- A contrasting plate that frames the four direction keys and the centre key of a toy's remote.
- Datum: its own centre, on the remote's front face.
- Seat: an oval of 38.8 x 40.8 mm, the longer way up, sunk 0.6 mm into a painted ABS shell.
- Centre key: an oval of 11 x 14 mm.
- Four triangular keys, 14 mm wide and 11.5 mm high before their corners are rounded by 2 mm, point outward. Their centroids lie 13.2 mm above and below the centre and 11.7 mm to either side.
- The keys stand 3 mm above the remote's face and sink 0.8 mm when pressed. They need 0.25 mm of play all round and must stay proud of the plate.
- Small thumbs rub over it; indoors.
- Yearly need: 60,000.

Keys and seat fix the outline and the openings, which leaves height and edge to choose. At 2.2 mm thick the plate stands 1.6 mm above the remote's face. The keys rise 1.4 mm over it at rest and still 0.6 mm when fully pressed, so a thumb always finds them.

ABS suits because solvent cement joins it to the ABS shell; moulded in its own colour, it needs no paint. The shell's seat must be masked when the shell is sprayed, since the cement has to reach bare ABS. All openings run straight through, so the mould opens in one pull, with 2 degrees on the outer edge. That edge is rounded by 1.2 mm for the thumb.

Bars of 1.9 mm remain between the centre key and its neighbours. The thinnest places are beyond the tips of the upper and lower triangles, where only about 1 mm of rim is left at the base. The shell's seat supports it there.

The seat alone does not square the plate. It is so nearly round that, with 0.15 mm of play a side, the plate can turn by about 7 degrees, which shifts the openings by over 2 mm at the triangles' tips and jams the keys. So the plate is cemented before the keys go in from behind, and a jig with close-fitting plugs through the openings of both shell and plate holds it in line until the cement has set. The plugs are of polyethylene, to which the cement does not stick.

CAD program (build123d, mm):

```python
"""Dial. The origin is at the remote's lower end, on the plane where its two shells meet; z points out of the front face.
The dial's own centre on that face, the brief's datum, is at (0, 94, 8.5)."""

import math
from build123d import *

REMOTE_WALL = 2
DRAFT = 1
KEY_PLAY = 0.25
REMOTE_FACE = 8.5
DIAL_SINK = 0.6
DIAL = (38.5, 40.5)
DIAL_Y = 94
DIAL_T = 2.2
OVAL_KEY = (14.5, 5.8)
ENTER_KEY = (11, 14)
OVAL_KEYS = [(x, y) for y in (121.5, 66.5) for x in (-10.8, 10.8)]
POINTERS = [(0, 13.2, 0), (-11.7, 0, 90), (0, -13.2, 180), (11.7, 0, 270)]


def polygon(points, radius=0):
    with BuildSketch() as outline:
        Polygon(*points, align=None)
        if radius:
            fillet(outline.vertices(), radius)
    return outline.face()


def stadium(length, width):
    with BuildSketch() as outline:
        SlotOverall(length, width)
    return outline.face()


def oval(width, height):
    """A four-centre oval."""
    a, b = max(width, height) / 2, min(width, height) / 2
    chord = math.hypot(a, b)
    half = (chord - a + b) / 2
    end = half * chord / a
    x, y = a - end + end * b / chord, end * a / chord
    with BuildSketch() as outline:
        with BuildLine():
            for s in (1, -1):
                ThreePointArc((s * x, -s * y), (s * a, 0), (s * x, s * y))
                ThreePointArc((s * x, s * y), (0, s * b), (-s * x, s * y))
        make_face()
    return Rot(0, 0, 90 * (height > width)) * outline.face()


def grown(outline, by):
    return Face(outline.outer_wire().offset_2d(by, Kind.INTERSECTION)) if by else outline


def drafted(outline, z0, z1, lean=DRAFT, edge=0):
    """The outline, true at z0, drawn to z1. It narrows by lean (widens, if that is negative); edge rounds the far end."""
    way = Vector(0, 0, z1 - z0)
    block = Solid.extrude(Pos(0, 0, z0) * outline, way)
    if lean:
        block = block.draft(block.faces() - block.faces().filter_by(Plane.XY), Plane((0, 0, z0), z_dir=way), lean)
    if edge:
        block = block.fillet(edge, block.faces().sort_by(Axis((0, 0, 0), way))[-1].edges())
    return block


def pointer_outline(width, height, radius):
    return polygon([(-width / 2, -height / 3), (width / 2, -height / 3), (0, 2 * height / 3)], radius)


def remote_pointer():
    return pointer_outline(14, 11.5, 2)


def remote_key_holes():
    keys = [Pos(*spot) * stadium(*OVAL_KEY) for spot in OVAL_KEYS] + [Pos(0, DIAL_Y) * oval(*ENTER_KEY)]
    keys += [Pos(x, DIAL_Y + y) * Rot(0, 0, turn) * remote_pointer() for x, y, turn in POINTERS]
    return [drafted(grown(key, KEY_PLAY), REMOTE_FACE - REMOTE_WALL - 0.5, REMOTE_FACE + 4, 0) for key in keys]


# The seat is too nearly round to square the dial: a jig's plugs through the openings hold it in line while the cement sets
with BuildPart() as dial:
    add(drafted(Pos(0, DIAL_Y) * oval(*DIAL), REMOTE_FACE - DIAL_SINK, REMOTE_FACE - DIAL_SINK + DIAL_T, 2, 1.2))
    add(remote_key_holes(), mode=Mode.SUBTRACT)

result = dial.part
```
